The only control on top of a robot vacuum is a push button that works a small switch below the deck. Heights are from the deck's top face.

- The button stands in an oval lamp ring. The ring's opening is 29.6 x 11.6 mm at height 2.1, narrowing to 29.5 x 11.5 at its top, height 6.0.
- Below height 2.1 the ring widens to an oval pocket of 32 x 14 mm.
- The deck under it has an oval opening of 26 x 8 mm.
- The switch's plunger is 3.5 mm across. Its top lies at -4.5 on the oval's centre. It makes after 0.6 mm and must never be pressed beyond 1.3 mm.
- The button must not fall out, rattle sideways or jam, and should be felt just above the ring.
- Fingers, dust, damp cloths; red.
- 100,000 a year.

The switch sets the stroke: more than 0.6 mm, less than 1.3. I choose 1.0 mm and let the deck stop it, so a hard push never reaches the switch's limit.

A flange does both jobs. It is 31.4 x 13.4 mm, which leaves 0.3 mm all round in the pocket, and 1.1 mm thick. Under the ledge at 2.1 that leaves exactly 1.0 mm to the deck. The ledge also keeps the button in.

The visible oval is 29 x 11 mm at its foot with 1 degree of draft, matching the ring's taper, so the gap stays near 0.3 mm. Its top stands at 6.3, just proud, with a 0.8 mm rounded edge.

Underneath it is hollow, with walls and roof about 1.5 mm thick to avoid sink marks. A stem runs from the roof through the deck's opening to the plunger. It is a cross of two ribs, 4 mm wide and 0.9 mm thick at the roof, which is 0.6 of the roof's own thickness. A solid 4 mm stem would be 2.7 times as thick as the roof and leave a sink mark in the middle of the visible top. With 0.6 degrees of draft the ribs are still 0.7 mm thick where they meet the plunger.

Injection-moulded polycarbonate, coloured through, is tough and can't lose its red. It is parted at the flange, where the ring hides the line.

CAD program (FreeCAD, mm):

```python
"""Start button. z counts from the floor under the robot; the deck's top face lies at DECK_Z."""

import math
import FreeCAD as App
import Part
from FreeCAD import Vector

RIB = 1.5
DRAFT, DEEP_DRAFT = 1, 0.6
DECK_Z = 76.5
KEY = (29, 11)
KEY_Z = 82.8
KEY_TRAVEL = 1
TACT_H = 5
BUTTON_BOARD_Z = 67


def oval(size, z, grow=0):
    reach = (size[0] - size[1]) / 2
    r = size[1] / 2 + grow
    a, b = Vector(-reach, -r, z), Vector(reach, -r, z)
    c, d = Vector(reach, r, z), Vector(-reach, r, z)
    return Part.Wire([
        Part.LineSegment(a, b).toShape(),
        Part.Arc(b, Vector(reach + r, 0, z), c).toShape(),
        Part.LineSegment(c, d).toShape(),
        Part.Arc(d, Vector(-reach - r, 0, z), a).toShape(),
    ])


def prism(size, z0, z1, draft=DRAFT, grow=0):
    """Extrudes an oval from z0 to z1, narrowing by the draft on the way."""
    inset = abs(z1 - z0) * math.tan(math.radians(draft))
    return Part.makeLoft([oval(size, z0, grow), oval(size, z1, grow - inset)], True, True)


z = DECK_Z + KEY_TRAVEL
flange = prism(KEY, z, z + 1.1, 0, grow=1.2)
body = prism(KEY, z + 1.1, KEY_Z)
top_edges = [e for e in body.Edges if abs(e.BoundBox.ZMin - KEY_Z) < 0.01]
body = body.makeFillet(0.8, top_edges)
key = flange.fuse(body).removeSplitter()
key = key.cut(prism(KEY, z, KEY_Z - RIB, grow=-RIB))

# The stem is a cross of thin ribs, as a solid one would leave a sink mark in the visible top
rib = prism((4, 0.9), KEY_Z - RIB, BUTTON_BOARD_Z + TACT_H, DEEP_DRAFT)
stem = rib.fuse(rib.rotated(Vector(0, 0, 0), Vector(0, 0, 1), 90)).removeSplitter()

result = key.fuse(stem).removeSplitter()
Part.show(result)
```
